Design the shaft that joins a toy quadcopter's propeller to its gear wheel. It turns at up to 4,800 rpm with 9 mN m, and pulls upward with 0.63 N.

Datum is the top face of the upper bush. Both bushes are oiled sintered bronze with a 2.0 mm bore; they lie from 0 to 2.5 mm and from 21.2 to 23.7 mm below it. The gear wheel is pressed on from below. Its blind bore is 1.75 mm across and 4 mm deep; the bore's mouth belongs 24 mm below datum and its floor 28 mm.

The propeller has a hexagon socket, 3.18 mm across flats at the mouth and 3.05 at the floor, from 1.3 to 9 mm above datum. An M1.6 x 0.35 screw comes down through it and enters the shaft by 3.9 mm. The shaft must not drop through when the craft stands still. Garden air and dew reach it. We need 400,000 a year.

Four hundred thousand small steel pins with a hexagon on one end are work for a cold header: it forms head and shank from wire and wastes almost nothing, where turning would cut the shank down from hexagon bar.

The head is 3 mm across flats and 9 mm long, so it slides into the propeller's socket and reaches its floor. Its underside rests on the upper bush and keeps the shaft from dropping. The thread is 5.5 mm deep for the screw's 3.9 mm, in a hole drilled 6.8 mm, so the screw clamps before it bottoms.

The journal is ground to 1.96 mm, which leaves 0.04 mm in the bushes for oil. It is 24 mm long. Below it the tail steps down to 1.8 mm for 4 mm and is knurled to grip the wheel. The torque stress there is 16 x 9 / (π x 1.8³) = 8 MPa, so soft steel is enough. Nickel plating keeps off rust.

CAD program (CadQuery, mm):

```python
"""Rotor shaft. From the underside of its head. The tail is knurled for the wheel."""

import math
import cadquery as cq

WHEEL_HUB_H = 4
BUSH_PROUD = 0.2
TOWER_Z0 = -4.2
TOWER_Z1 = 19.1
END_PLAY = 0.3
JOURNAL_D, TAIL_D, TAIL_CHAMFER, HEX_AF, HEX_L = 1.96, 1.8, 0.3, 3, 9
HEX_Z = TOWER_Z1 + BUSH_PROUD
HUB_TOP_Z = TOWER_Z0 - BUSH_PROUD - END_PLAY
PROP_SCREW_D = 1.6
PROP_THREAD_L = 5.5
PROP_DRILL_D = 1.25
PROP_DRILL_L = 6.8

step = HUB_TOP_Z - HEX_Z
shaft = (
    cq.Workplane("XY")
    .polygon(6, HEX_AF / math.cos(math.radians(30)))
    .extrude(HEX_L)
    .faces("<Z").workplane()
    .circle(JOURNAL_D / 2)
    .extrude(-step)
    .faces("<Z").workplane()
    .circle(TAIL_D / 2)
    .extrude(WHEEL_HUB_H)
    .faces("<Z").edges()
    .chamfer(TAIL_CHAMFER)
    .faces(">Z").workplane()
    .hole(PROP_SCREW_D, PROP_THREAD_L)
    .faces(">Z").workplane()
    .hole(PROP_DRILL_D, PROP_DRILL_L)
)

result = shaft
```
